When someone leans back in this dining chair, the rear post tries to turn about its joint with the seat. A brace on the right side must stop it, tying post, front leg and seat together. In mm from the floor below the seat's middle, x right and y rearward, the leg is 32 mm round with its centre at (160, -172, 295), and the post 34 mm round at (174, 191, 295). Going up, the leg leans 2.5° rearward, and the post 6.5° inward and 6.5° forward. The underside of the seat is at z = 428 in the middle and falls 3° to the rear; its rail offers wood from x = 143 to 201. Other screws enter leg and post at z = 310. The post may push with about 1,000 N, an estimate. Nothing may hang below 230 mm, and bends must keep to five times the thickness.

A straight bar between leg and post would leave the seat out, so I use an arch that touches all three. It is a 25 mm oak rod, steamed and pulled round a form to a 135 mm radius, 5.4 times its thickness. That leaves about 47 mm of straight at the crown.

The crown is planed 2 mm flat to bed against the seat rail, and two screws 36 mm apart keep it from turning there. Each foot is coved 5 mm deep to the round it lies on, so a push from the post goes into wood first and the screw mainly holds the joint shut.

The foot screws are 5 × 45 mm, with about 25 mm of thread in the leg or post. They sit 35 mm from the end of the rod, seven diameters, against splitting. The ends still hang about 255 mm above the floor. Because the load is an estimate, the arch and its screws need a load test.

The model, in CadQuery:

```python
"""Right arch."""

import math
import cadquery as cq

SEAT_H, SEAT_T, SEAT_SLOPE = 458, 30, 3
LEG_D = 32
END_CHAMFER = 2
LEG_X, LEG_Y, LEG_SPLAY = 159, -166, 0.5
POST_D = 34  # 2 thicker than the legs, for the load on the back
POST_KNEE = (144, 161, 560)
POST_LEAN = (6.5, -6.5)
GLUE_PLAY = 0.05
ARCH_D = 25
ARCH_R = 135
ARCH_SPLAY = 2
FOOT_COVE = 5
ARCH_TAIL = 35
SIDE_ARCH_Z = 295
SIDE_ARCH_TURN = 14
CROWN_FLAT, SIDE_CROWNS = 2, (-18, 18)  # a side arch has two crown screws
ARCH_SCREW_D = 5
HEAD_SINK = 1
CROWN_SCREW_D = 5


def turned(vector, axis, angle):
    """A vector turned about a unit axis that is square to it."""
    angle = math.radians(angle)
    return vector * math.cos(angle) + axis.cross(vector) * math.sin(angle)


def rod_at(rod, level):
    """The point where the straight part of a leg or post passes a level, and its rising direction."""
    rise = rod.zDir
    return rod.origin + rise * ((level - rod.origin.z) / rise.z), rise


def bend(before, corner, after, radius):
    """The two ends of the arc that rounds a corner of a path."""
    into, out = (corner - before).normalized(), (after - corner).normalized()
    setback = radius * math.tan(into.getAngle(out) / 2)
    return corner - into * setback, corner + out * setback


def drill(body, face, grip, d, points=((0, 0),), above=3):
    """Through holes whose countersinks run out above the heads, clear of a round face."""
    mouth = cq.Workplane(face).workplane(offset=grip + above)
    return (
        body.copyWorkplane(mouth)
        .pushPoints(points)
        .cskHole(d + 0.5, 2 * (d + above), 90, grip + 2 * above)
    )


seat_place = cq.Location((0, 0, SEAT_H - SEAT_T), (1, 0, 0), -SEAT_SLOPE)
SEAT = cq.Plane(seat_place)
LEG = cq.Plane(
    seat_place
    * cq.Location((LEG_X, LEG_Y, 0), (1, 0, 0), LEG_SPLAY)
    * cq.Location((0, 0, 0), (0, 1, 0), -LEG_SPLAY)
)
POST = cq.Plane(
    cq.Location(POST_KNEE, (1, 0, 0), POST_LEAN[0])
    * cq.Location((0, 0, 0), (0, 1, 0), POST_LEAN[1])
)

# The faces between the arch and the two legs that it rises from
legs = [(*rod_at(LEG, SIDE_ARCH_Z), LEG_D), (*rod_at(POST, SIDE_ARCH_Z), POST_D)]
span = legs[1][0] - legs[0][0]
joints = []
for (point, axis, d), side in zip(legs, (1, -1)):
    inward = turned(axis.cross(span).normalized(), axis, side * (SIDE_ARCH_TURN - 90))
    joints.append(cq.Plane(point + inward * ((d + GLUE_PLAY) / 2), axis, inward))

# The centre line of the arch
a, b = (joint.origin + joint.zDir * (ARCH_D / 2 - FOOT_COVE) for joint in joints)
place = cq.Plane((a + b) * 0.5, b - a, (b - a).cross(SEAT.zDir))
crown_level = SEAT.origin + SEAT.zDir * (CROWN_FLAT - ARCH_D / 2)
tails, corners = [], []
for joint, foot, side in zip(joints, (a, b), (1, -1)):
    rise = turned(place.zDir.cross(joint.zDir * side).normalized(), place.zDir, -side * ARCH_SPLAY)
    tails.append(foot - rise * ARCH_TAIL)
    corners.append(foot + rise * ((crown_level - foot).dot(SEAT.zDir) / rise.dot(SEAT.zDir)))

points = [
    tails[0],
    *bend(tails[0], corners[0], corners[1], ARCH_R),
    *bend(corners[0], corners[1], tails[1], ARCH_R),
    tails[1],
]
start, arc1, arc1_end, arc2, arc2_end, end = [
    place.toLocalCoords(point).toTuple()[:2] for point in points
]
path = (
    cq.Workplane(place)
    .moveTo(*start)
    .lineTo(*arc1)
    .tangentArcPoint(arc1_end, relative=False)
    .lineTo(*arc2)
    .tangentArcPoint(arc2_end, relative=False)
    .lineTo(*end)
    .wire()
)

brace = (
    cq.Workplane(cq.Plane(tails[0], place.zDir, corners[0] - tails[0]))
    .circle(ARCH_D / 2)
    .sweep(path)
    .faces("%PLANE")
    .edges()
    .chamfer(END_CHAMFER)
)

# The flat under the seat
brace = brace.cut(cq.Workplane(SEAT).rect(1000, 1000).extrude(ARCH_D))

# The hollows that the leg and the post lie in
for point, axis, d in legs:
    cove = (
        cq.Workplane(cq.Plane(point, normal=axis))
        .circle((d + GLUE_PLAY) / 2)
        .extrude(2 * d, both=True)
    )
    brace = brace.cut(cove)

# The screws into the leg and the post
for joint in joints:
    reach = path.val().distance(cq.Vertex.makeVertex(*joint.origin.toTuple()))
    brace = drill(brace, joint, reach + ARCH_D / 2 - HEAD_SINK, ARCH_SCREW_D)

# The screws into the seat
crown = cq.Plane(
    (corners[0] + corners[1]) * 0.5 + SEAT.zDir * (ARCH_D / 2 - CROWN_FLAT),
    corners[1] - corners[0],
    SEAT.zDir * -1,
)
brace = drill(
    brace,
    crown,
    ARCH_D - CROWN_FLAT - HEAD_SINK,
    CROWN_SCREW_D,
    [(x, 0) for x in SIDE_CROWNS],
)

# The arch in its own coordinates
result = cq.Workplane(obj=brace.val().moved(place.location.inverse))
```
